Two upright rails, 4,000 a year, hold the front cover of a freezer's machine space to the base and give its pull-off air grille a seat that magnets can grip. Measured from the middle of the air intake and the front face of the base wall, each rail fits between the cover's floor and ledge, which are 356 mm apart, and meets holes for 3.5 mm tapping screws in the wall 158 mm to the side and 110 mm above and below the middle; the grille's back lies 56 mm forward, with 6 mm magnets 180 mm to the side, 144 mm above and 146 mm below, and the filter's frame ends 169 mm to the side. The cover's opening ends 191.5 mm to the side, the screws are driven through it from the front, a room sensor 6 mm thick enters the intake from the side at mid-height, 28 mm forward, in a grommet for a 9 mm hole, and pulling the grille off loads each rail with about 20 N.

Magnets need steel behind them and the cover needs a tie to the base, so one bent rail does both. It is 1.2 mm DC01, laser cut and folded on a brake, then welded to the cover's floor and ledge and powder coated with them.

The section is a channel open towards the intake. Its web is 56 mm deep, which sets the grille's seat at the right distance from the wall, and it runs the full 356 mm, so it also closes the side of the air path. The front flange is 27 mm wide and covers 165 to 192 mm from the middle: the magnets at 180 mm land on it, and the filter's frame overlaps it by 4 mm.

The rear flange is 44 mm wide. It reaches in to 148 mm, so the screws at 158 mm stand clear of the front flange and a screwdriver reaches them straight from the front. The sensor's 9 mm hole is at mid-height, so the same rail, turned over, serves both sides.

CAD program (build123d, mm):

```python
"""Grille rail."""

from build123d import *

BASE_Z = 70
LEDGE_Z = 428
COVER_Y = -70
COVER_T = 1
GRILLE = (380, 326, 14)
RAIL_SCREWS = [(s * 158, z) for s in (-1, 1) for z in (-110, 110)]
AMBIENT_AT = (GRILLE[0] / 2 + 2, -28)
CUT, LOW = Mode.SUBTRACT, (Align.CENTER, Align.CENTER, Align.MIN)
FORWARD = Rot(90, 0, 0)
LEFTWARD = Rot(0, -90, 0)


def rods(places, d, length, mode=Mode.ADD):
    with Locations(*places):
        Cylinder(d / 2, length, align=LOW, mode=mode)


def outline(*corners):
    """A polygon; a third number rounds that corner."""
    with BuildSketch() as shape:
        Polygon(*[c[:2] for c in corners], align=None)
        for x, y, r in (c for c in corners if len(c) > 2):
            fillet(shape.vertices().sort_by_distance((x, y, 0))[0], r)
    return shape.sketch


def strip(t, *line):
    """The section of a bent sheet that lies left of a line; a third number is an inside radius other than t."""
    left = [Vector(a[1] - b[1], b[0] - a[0]).normalized() for a, b in zip(line, line[1:])]
    near, far = [], []
    for corner, a, b in zip(line, left[:1] + left, left + left[-1:]):
        other, r, turn = Vector(corner[:2]) + (a + b) * (t / (1 + a.dot(b))), (*corner, t)[2], a.cross(b).Z
        near.append((*corner[:2], r + t * (turn > 0))[:3 if turn else 2])
        far.append((other.X, other.Y, r + t * (turn < 0))[:3 if turn else 2])
    return outline(*near, *far[::-1])


web, front = GRILLE[0] / 2 + 2, COVER_Y + GRILLE[2]
with BuildPart() as rail:
    extrude(strip(1.2, (web - 27, front), (web, front), (web, 0), (web - 44, 0)), (LEDGE_Z - BASE_Z) / 2 - COVER_T, both=True)
    rods([Pos(x, 0, z) * FORWARD for x, z in RAIL_SCREWS if x > 0], 4.5, 1.2, CUT)
    rods([Pos(*AMBIENT_AT) * LEFTWARD], 9, 1.2, CUT)

result = rail.part
```
